A patient's bare forearm rests in a rigid open cuff on a rehabilitation robot. Please design what lies between skin and cuff.

The cuff is a band 34 mm wide with an inside radius of 51 mm, open at the front; it reaches 105° either way from its middle. A strap, 25 mm wide and 1.5 mm thick, lines the cuff and leaves it through slots at about 98° on each side, then closes over the arm. Your part is sewn to that strap and is pulled out with it for washing after each patient.

It holds 1.7 kg of limp arm through sessions of up to an hour, and skin after a stroke marks easily. Forearms differ in thickness, so leave at least 85 mm across. 100 a year, plus spares.

Skin comes first: the pad should spread the load over the cuff's whole width and leave no hard edge. At 34 mm, as wide as the cuff, it would cover the narrower strap but only end flush with the metal's sides; and if it ended at 97°, it would leave the last 8° of the cuff bare at each tip. So it is 44 mm wide, 5 mm past either side, and reaches 110° either way, about 4 mm past the tips. The ends beyond 97° stay unsewn, lie over the tips and give way as the arm goes in.

Foam 5 mm thick on a 1.5 mm strap brings the inside radius to 44.5 mm, which leaves 89 mm for the forearm. At the mouth the loose ends stand only 83.6 mm apart (2 x 44.5 x sin 110°), but the strap leaves 1.5 mm free behind them: pressed back to the metal they open to 86 mm (2 x 46 x sin 110°), so an arm of 85 mm still goes in. As the cuff opens to the front and not upward, the 17 N of a limp arm can rest on the pad's lower half alone. The loose ends and the 5 mm past either side give way and carry little, which leaves 50 x 34 mm seen from above, about 0.01 N/mm². That is over twice the 0.0043 N/mm² (32 mmHg) at which the skin's finest vessels are said to close, so the therapist must lift the arm off the pad for a moment every quarter of an hour and look for marks. Whether that is enough for an hour's session is still to be tried.

The seam reaches 97° either way and ends where the strap turns out through its slots, so it does not jam them. The loose ends lie inside the strap, over the slots, and leave it free to slide.

Laid flat it is only a strip of about 180 by 44 mm. Die cutting from sheet is cheap for machines and spares alike, and foam this thin bends into the cuff without being moulded to shape. I chose a closed-cell, cross-linked polyethylene foam, of a grade made for splints and safe on skin: open cells would soak up the wash water and carry germs to the next patient. It lets no sweat through, so the therapist dries skin and pad each time the arm is lifted off.

The part in CadQuery (millimetres):

```python
"""Forearm cuff pad. The origin is the elbow's centre and y the forearm's axis: the pad's middle lies at y = -116, and the cuff opens toward +x."""

import math
import cadquery as cq

CUFF_W = 34
CUFF_T = 5
CUFF_PAD = 5  # closed-cell polyethylene foam, safe on skin
STRAP_T = 1.5
PAD_HALF = 110  # sewn to the strap up to 97; the loose ends cover the cuff's tips
PAD_LAP = 5  # how far the pad stands past either side of the cuff
FORE_CUFF = (56, 105, -116)


def polar(r, angle):
    return r * math.cos(math.radians(angle)), r * math.sin(math.radians(angle))


def cuff_band(cuff, inset, t, angles, width):
    """A band round a limb's axis, y; angles count from -x."""
    outer = cuff[0] - inset
    inner = outer - t
    start, end = 180 + angles[0], 180 + angles[1]
    middle = (start + end) / 2
    return (
        cq.Workplane("XZ", origin=(0, cuff[2] + width / 2, 0))
        .moveTo(*polar(inner, start))
        .threePointArc(polar(inner, middle), polar(inner, end))
        .lineTo(*polar(outer, end))
        .threePointArc(polar(outer, middle), polar(outer, start))
        .close()
        .extrude(width)
    )


def cuff_pad(cuff):
    return cuff_band(cuff, CUFF_T + STRAP_T, CUFF_PAD, (-PAD_HALF, PAD_HALF), CUFF_W + 2 * PAD_LAP)


result = cuff_pad(FORE_CUFF)
```
